The motor in a walker's wheel hub drives the wheel through a planetary gear. Design the central pinion.

- Ring gear, on the wheel: 69 teeth, module 1, 20°. Three plastic planets on fixed, evenly spaced pins; they will be cut to suit this gear.
- Wanted ratio from motor to wheel: 4.4 to 4.8.
- Motor shaft: the seat is 7.03 mm across and 9.5 mm long, from an 8 mm shoulder. The shaft's bearing goes on before the gear, from the same end.
- From that shoulder, the planets' teeth lie between 1.5 and 9.5 mm, and a fixed plate stands at 10 mm.
- Peak torque 0.7 N m both ways, as the motor also brakes; 975 rpm; grease.
- Needed: 4,000 a year.

With fixed pins the ratio is 69 divided by this gear's teeth. Between 4.4 and 4.8 only 15 fits: 4.6 to 1. The planets then have (69 − 15) / 2 = 27 teeth, and (69 + 15) / 3 = 28 is whole, so three of them mesh at even spacing.

The pinion is 17 mm over its teeth, too big for the 8 mm bearing to pass, so it can't be cut on the shaft. It is a separate gear with a 7 mm bore, pressed on with 0.03 mm of interference. Under the teeth 2.75 mm of wall remains.

At 0.7 N m the teeth carry 0.7 / 0.0075 = 93 N, or 31 N a planet. That is light, but each pinion tooth meets three planets a turn, so it is of 42CrMo4. The teeth are hobbed with the reamed bore as reference, and are 0.12 mm thinner than nominal for backlash. The gear is 9.5 mm long: it sits on the shoulder, covers the planets, and stays 0.5 mm off the plate.

The model, in FreeCAD:

```python
"""Sun. The shaft's shoulder is at z = 15.5, and the fixed plate at z = 25.5."""

import math
import FreeCAD as App
import Part
from FreeCAD import Vector

MODULE = 1
SUN_Z = 15
GEAR_FROM = 17
GEAR_W = 8
SUN_FROM = 15.5
SUN_BORE = 7
CARRIER_FROM = 25.5


def sin(a):
    return math.sin(math.radians(a))


def cos(a):
    return math.cos(math.radians(a))


def tan(a):
    return math.tan(math.radians(a))


def polar(r, a):
    return Vector(r * cos(a), r * sin(a), 0)


def gear(count, tip, root, thin):
    """Involute teeth of 20 degrees, thinned for backlash, one of them on +x."""
    base = MODULE * count / 2 * cos(20)

    def half(r):
        pressure = math.acos(min(base / r, 1))
        return math.degrees((math.pi / 2 - thin / MODULE) / count + tan(20) - math.radians(20) - math.tan(pressure) + pressure)

    low, edges = max(base, root), []
    radii = (low, (low + tip) / 2, tip)
    for k in range(count):
        at = 360 * k / count
        rise = [polar(r, at - half(r)) for r in radii]
        fall = [polar(r, at + half(r)) for r in reversed(radii)]
        start = polar(root, at - half(low))
        end = polar(root, at + half(low))
        if low > root:
            edges.append(Part.LineSegment(start, rise[0]).toShape())
        edges.append(Part.Arc(*rise).toShape())
        edges.append(Part.LineSegment(rise[-1], fall[0]).toShape())
        edges.append(Part.Arc(*fall).toShape())
        if low > root:
            edges.append(Part.LineSegment(fall[-1], end).toShape())
        edges.append(Part.LineSegment(end, polar(root, at + 360 / count - half(low))).toShape())
    return Part.Face(Part.Wire(edges))


BACKLASH = 0.12


def spur(count):
    return gear(count, MODULE * (count / 2 + 1), MODULE * (count / 2 - 1.25), BACKLASH)


profile = spur(SUN_Z).translated(Vector(0, 0, SUN_FROM))
piece = profile.extrude(Vector(0, 0, GEAR_FROM + GEAR_W - SUN_FROM))
piece = piece.cut(Part.makeCylinder(SUN_BORE / 2, CARRIER_FROM))

result = piece
Part.show(result)
```
